- Base for the power electronics in a combat robot's tail. It should isolate them from hits.
- Datum: the deck's centre; x lengthwise, y across, in mm.
- Above: two speed controllers, each 56 x 70 and 115 g, centred at y ±60. Each has two M4 threads, 10 deep, at x -21, y +27 and x +21, y -27 from its own centre.
- Between them: a 90 g distribution block, 42 x 42, with M4 threads at x ±12.
- Below: four bought rubber mounts, 15 high, with 10 mm M4 studs pointing up. Their places on the floor are free.
- Free room: 76 lengthwise, 210 across.
- Shocks of ten times gravity; mass is critical.
- One a year.

The units together weigh 320 g, so ten times gravity is only about 31 N on four mounts. A flat 2 mm aluminium plate carries that, and laser cutting finishes it in one step. It measures 58 x 190 mm, 1 mm more than the controllers at each long edge, and weighs about 60 g.

The mounts stand directly under the controllers' own threads. Each stud goes up through the deck into a controller, with 8 mm of thread left after the plate, so four studs hold mounts, deck and controllers with no further screws. That puts the holes at x -21 with y 87 and -33, and at x 21 with y 33 and -87.

Two more holes at x ±12 take the block's screws from below. All six are 4.5 mm, and the corners have a 5 mm radius.

The model, in OpenSCAD:

```openscad
// Controller deck.

$fn = 96;

CLEAR_M4 = 4.5;
DECK_SIZE = [58, 190, 2];
CORNER_R = 5;
CONTROLLER_Y = 60;
CONTROLLER_HOLES = [[-21, 27], [21, -27]];
BLOCK_SCREW_DX = 12;
SIDES = [-1, 1];

module rounded_rectangle(size, r) {
    offset(r = r)
        square([size[0] - 2 * r, size[1] - 2 * r], center = true);
}

module holes(d, points) {
    for (p = points)
        translate(p)
            circle(d = d);
}

linear_extrude(height = DECK_SIZE[2])
    difference() {
        rounded_rectangle(DECK_SIZE, CORNER_R);
        for (side = SIDES) {
            translate([0, side * CONTROLLER_Y])
                holes(CLEAR_M4, CONTROLLER_HOLES);
            holes(CLEAR_M4, [[side * BLOCK_SCREW_DX, 0]]);
        }
    }
```
